We need a seal between a robot's base and the steel plate that carries its sockets. The base has an opening 212 wide and 116 high, with 12 mm corners, in a flat milled face. The plate is 248 × 150 × 4 mm with 8 mm corners and shares the opening's centre. From that centre, M5 screws pass at (±116, ±67) and (0, ±67). Tightened, the plate stands 1.2 mm off the base. Dust and splashes must stay out to IP54 at 5 to 40 °C, and some grease will get on the seal. Fitters take the plate off for cable work and put it back. Quantity: 400 a year.

The joint is opened again, so a loose gasket suits it better than sealant that must be scraped off. NBR tolerates grease. A steel-rule die cuts it from flat strip; at 400 a year a moulded profile wouldn't pay for its tool.

At 1.5 mm thick it is squeezed by 0.3 mm, or 20%, in the 1.2 mm gap. It is one closed frame with no joints to leak. The outside follows the plate at 248 × 150 and the inside follows the opening, which leaves lands 18 mm wide at the sides and 17 above and below.

The six holes are 5.5 mm. At the two middle ones, the narrowest places, 6.2 mm of rubber remains toward the opening and 5.2 toward the outside.

The model, in FreeCAD:

```python
"""Plate gasket."""

import FreeCAD as App
import Part
from FreeCAD import Vector


def grid(du, dv):
    return tuple((a * du / 2, b * dv / 2) for a, b in ((1, 1), (-1, 1), (-1, -1), (1, -1)))


def oblong(u0, u1, v0, v1, r, t):
    box = Part.makeBox(u1 - u0, v1 - v0, t, Vector(u0, v0, 0))
    return box.makeFillet(r, [e for e in box.Edges if e.BoundBox.ZLength > t / 2])


CLEAR = {5: 5.5}
PLATE_Z = 92
GASKET_T = 1.5
PLATE_BOLTS = (*grid(232, 134), (0, -67), (0, 67))

sheet = oblong(-124, 124, -75, 75, 8, GASKET_T)
window = oblong(-106, 106, 34 - PLATE_Z, 150 - PLATE_Z, 12, GASKET_T)
holes = [Part.makeCylinder(CLEAR[5] / 2, GASKET_T, Vector(u, v, 0)) for u, v in PLATE_BOLTS]

result = sheet.cut([window] + holes)
Part.show(result)
```
